Motor gear of a toy drone, 400,000 a year. Heights are measured down the shaft from the motor's front face.

- Motor shaft: 1.0 mm, plain, ending at 5.0 mm; the bearing's nose stands out to 0.5 mm.
- Mating wheel: acetal, 60 teeth, module 0.4, 20°, profile shift -0.3, tip 24.5 mm, axis 14.2 mm away. Its teeth lie from 2.2 to 4.2 mm and float 0.2 mm either way.
- Speed up to 30,500 rpm, without lubrication and as quiet as can be.
- A jammed propeller puts 3.9 mN m on the pinion.
- It passes through a 5.7 mm hole with the motor.
- Fitted with a hand tool, without glue.

Nylon against the acetal wheel makes a quiet pair that runs dry, and moulding gives teeth and bore in one shot.

The centre distance leaves room for 11 teeth. So few would be undercut and weak at the root, so they are shifted outward by 0.3 of the module to match the wheel. The tip is trimmed to 5.3 mm, which clears the wheel's roots by about 0.17 mm and passes the hole.

A jam puts 3.9 / 2.2 = 1.8 N on a tooth, or about 7.4 MPa over the wheel's 2 mm face with a form factor of 0.3. The pinion itself is 3.5 mm long and is pressed on to sit from 1.3 to 4.8 mm, not up against the bearing's nose, so the wheel stays fully covered as it floats, and the bore gets more grip.

That bore is 0.96 mm, 0.04 mm tight on the shaft, with a cone at the motor end to start it. Its hold under a jam, in damp nylon, is to be tested.

The model, in CadQuery:

```python
"""Pinion. z = 0 is its end away from the motor, 4.8 mm down the shaft; z runs toward the motor."""

import math
import cadquery as cq

MODULE = 0.4
PINION_TEETH = 11
SHIFT = 0.3
BACKLASH = 0.1
PINION_FACE = 3.5
PINION_TIP_D = 5.3
CORELESS_MOTOR_SHAFT = 1.0  # shaft diameter
PRESS = 0.04
BORE_LEAD = 0.3


def gear_outline(teeth, shift, tip_d):
    """Involute teeth, 20 degrees, with one tooth on +x."""
    pitch_r, angle = MODULE * teeth / 2, math.radians(20)
    base_r, root_r = pitch_r * math.cos(angle), pitch_r - MODULE * (1.25 - shift)
    thick = MODULE * (math.pi / 2 + 2 * shift * math.tan(angle)) - BACKLASH / 2

    def flank(r, k, side):
        roll = math.acos(min(base_r / r, 1))
        turn = 2 * math.pi * k / teeth + side * (thick / 2 / pitch_r + math.tan(angle) - angle - math.tan(roll) + roll)
        return (r * math.cos(turn), r * math.sin(turn))

    low = max(base_r, root_r)
    tip_r = tip_d / 2
    mid = (low + tip_r) / 2
    outline = cq.Workplane("XY").moveTo(*flank(root_r, 0, -1))
    for k in range(teeth):
        if k > 0:
            outline = outline.lineTo(*flank(root_r, k, -1))
        if low > root_r:
            outline = outline.lineTo(*flank(low, k, -1))
        outline = (
            outline.threePointArc(flank(mid, k, -1), flank(tip_r, k, -1))
            .lineTo(*flank(tip_r, k, 1))
            .threePointArc(flank(mid, k, 1), flank(low, k, 1))
        )
        if low > root_r:
            outline = outline.lineTo(*flank(root_r, k, 1))
    return outline.close()


lead_r = (CORELESS_MOTOR_SHAFT + 0.5) / 2
lead = cq.Solid.makeCone(
    lead_r, lead_r - BORE_LEAD, BORE_LEAD, cq.Vector(0, 0, PINION_FACE), cq.Vector(0, 0, -1)
)

result = (
    gear_outline(PINION_TEETH, SHIFT, PINION_TIP_D)
    .extrude(PINION_FACE)
    .faces(">Z")
    .workplane(origin=(0, 0, PINION_FACE))
    .hole(CORELESS_MOTOR_SHAFT - PRESS)
    .cut(cq.Workplane(obj=lead))
)
```
